Double gear for a servo, 3.11:1 in and 3.11:1 out, 200,000 a year. In a stall it carries 5.5 mN·m; otherwise it turns at up to 900 rpm in grease.

Measure heights from the top of the small gear it stands on, which turns on the same axis at another speed. A fixed 0.6 mm pin comes up through that gear and ends at 1.9. The cover's ceiling is at 3.25, with a 1.02 mm blind bearing hole on the axis that goes on to 4.5.

Driving it: a 9-tooth pinion, module 0.2, 25°, shift +0.3, 3.7 mm away, from −0.1 to 0.95. Driven by it: a 28-tooth wheel, same module and angle, shift −0.3, also 3.7 mm away, from 1.1 to 2.6.

The pin ends about halfway up the driven wheel, so this gear needs support at both ends. Its bore runs on the pin below, and a 1 mm stub on top runs in the cover.

The bore is therefore blind. It ends at 2.05 mm, 0.15 beyond the pin's tip, so the pin can't push the gear against the ceiling. The solid head above it also helps the slender pinion to fill in the mould.

It is one acetal moulding with 28 and 9 teeth. At 5.5 mN·m the pinion carries 5.5 / 0.9 = 6.1 N, about 6.1 / (1.5 × 0.2 × 0.4) = 51 MPa with a form factor of 0.4, below acetal's 65 MPa yield.

A 1.3 mm boss, 0.15 high, makes a small thrust face against the gear below. The pinion ends at 3.05 mm and leaves 0.2 mm of float. Gates are sunk in three dimples under the wheel.

The part in build123d (millimetres):

```python
"""Third gear. z = 0 is the underside of its wheel, 0.15 above the top of the small gear it stands on.
Its bore is blind, so that the long, slender pinion has a solid head, which lets it fill"""

import math
from build123d import *

DOWN = (Align.CENTER, Align.CENTER, Align.MAX)
DRAFT = 0.6
LEAD_IN, LEAD_ANGLE = 0.3, 30  # length and slope of the chamfers that lead one piece into another
GAP = 0.15
BORE_PLAY = 0.02
END_FLOAT, WHEEL_GAP = 0.2, 0.25  # of each stack of gears; between wheels that overlap, more than float and tilt together
SHOULDER = 17.4
WALL = 0.8
DECK_TOP = 11.45
CEILING = SHOULDER - WALL
STAGES = [(0.2, 9, 26, 0.7), (0.2, 9, 28, 0.7), (0.2, 9, 28, 0.7), (0.2, 9, 28, 1.5), (0.25, 9, 26, 2.9)]
PRESSURE_ANGLE = 25
SHIFTS = [(0.35, -0.35), (0.3, -0.3), (0.3, -0.3), (0.3, -0.3), (0.45, -0.35)]  # of pinion and wheel, in modules; the first and the last leave a rim round the bore
ADDENDA, THINNING = (0.9, 1.05), 0.05  # in modules; contact ratio 1.25 to 1.29, and above 1 with all play and scatter
TIP_CLEARANCE = 0.05
WHEEL_Z = [DECK_TOP + GAP + sum(stage[3] + WHEEL_GAP for stage in STAGES[:k]) for k in range(5)]
OUTPUT_WHEEL_TOP = WHEEL_Z[4] + STAGES[4][3]
THRUST_D, THRUST_H = 1.3, 0.15  # the bosses on which gears 3 and 4 stand, on the pinions of gears 1 and 2
PINION_TOP = [WHEEL_Z[2] - THRUST_H, WHEEL_Z[3] - THRUST_H, CEILING - END_FLOAT, OUTPUT_WHEEL_TOP]
GATES, GATE_RING_R, DIMPLE_D, DIMPLE_H = 3, 1.5, 0.9, 0.25
PIN_D = 0.6
PIN_B_L, PIN_B_FOOT = 4.5, 10.75
GEAR_BORE = PIN_D + BORE_PLAY
STUB_D, STUB_TOP = 1, 17.6


def polar(radius, angle):
    return radius * math.cos(math.radians(angle)), radius * math.sin(math.radians(angle))


def lean(height, angle=DRAFT):
    """What a drafted face moves in over that height."""
    return abs(height) * math.tan(math.radians(angle))


def gear_section(z, stage, pinion):
    """Involute teeth of a stage's pinion or wheel, the first of them on +X. Pinions are shifted out and a little topped; wheels are shifted in."""
    own = 0 if pinion else 1
    module, teeth = STAGES[stage][0], STAGES[stage][1 + own]
    shift, addendum, mate = SHIFTS[stage][own], ADDENDA[own], ADDENDA[1 - own]
    pressure = math.radians(PRESSURE_ANGLE)
    base, foot, tip = module * teeth / 2 * math.cos(pressure), module * (teeth / 2 + shift - mate), module * (teeth / 2 + shift + addendum)
    root, flank = foot - TIP_CLEARANCE, max(base, foot)

    def half(radius):
        roll = math.acos(min(base / radius, 1))
        return math.degrees((math.pi / 2 + 2 * shift * math.tan(pressure) - THINNING) / teeth + math.tan(pressure) - pressure - math.tan(roll) + roll)

    edges = []
    for k in range(teeth):
        middle = 360 * k / teeth
        for side in (-1, 1):
            if foot < base:
                edges.append(Edge.make_line(*[polar(radius, middle + side * half(base)) for radius in (foot, base)]))
            edges.append(Edge.make_three_point_arc(*[polar(radius, middle + side * half(radius)) for radius in (flank, (flank + tip) / 2, tip)]))
        edges.append(Edge.make_line(polar(tip, middle - half(tip)), polar(tip, middle + half(tip))))
        edges.append(Edge.make_three_point_arc(polar(foot, middle + half(foot)), polar(root, middle + 180 / teeth), polar(foot, middle + 360 / teeth - half(foot))))
    with BuildSketch(Plane.XY.offset(z)) as section:
        make_face(edges)
    return section.sketch


def cored_hole(x, y, mouth, end, diameter, drafted=False, lead_in=LEAD_IN, angle=LEAD_ANGLE):
    """The room of a core pin that enters at height mouth, with a lead-in there; the diameter holds at its end."""
    way, radius = math.copysign(1, end - mouth), diameter / 2
    wide = radius + (lean(end - mouth) if drafted else 0)
    with BuildPart(mode=Mode.PRIVATE) as pin:
        with BuildSketch(Plane((x, y, 0), x_dir=(1, 0, 0), z_dir=(0, -1, 0))):
            Polygon((0, mouth), (wide + lean(lead_in, angle), mouth), (wide, mouth + way * lead_in), (radius, end), (0, end), align=None)
        revolve(axis=Axis((x, y, 0), (0, 0, 1)))
    return pin.part


def compound_gear(stage, boss=0.0, bore_end=None):
    """The wheel of that stage, with the pinion of the next on top of it and a thrust boss of that height below"""
    height = PINION_TOP[stage] - WHEEL_Z[stage]
    wheel, pinion = gear_section(0, stage, pinion=False), gear_section(0, stage + 1, pinion=True)
    bore = cored_hole(0, 0, -boss, bore_end or height, GEAR_BORE)
    with BuildPart() as gear:
        extrude(wheel, amount=STAGES[stage][3], dir=(0, 0, 1))
        extrude(pinion, amount=height, dir=(0, 0, 1))
        if boss:
            Cylinder(THRUST_D / 2, boss, align=DOWN)
        add(bore, mode=Mode.SUBTRACT)
        with BuildSketch(), PolarLocations(GATE_RING_R, GATES):
            Circle(DIMPLE_D / 2)
        extrude(amount=DIMPLE_H, taper=LEAD_ANGLE, mode=Mode.SUBTRACT)
    return gear.part


blank = compound_gear(2, THRUST_H, bore_end=PIN_B_FOOT + PIN_B_L + GAP - WHEEL_Z[2])
with BuildPart() as gear:
    add(blank)
    with BuildSketch(Plane.XY.offset(PINION_TOP[2] - WHEEL_Z[2])):  # the stub, with its lead-in; 22 MPa at stall
        Circle(STUB_D / 2)
    extrude(amount=STUB_TOP - LEAD_IN - PINION_TOP[2])
    extrude(gear.faces().sort_by(Axis.Z)[-1], amount=LEAD_IN, taper=LEAD_ANGLE)

result = gear.part
```
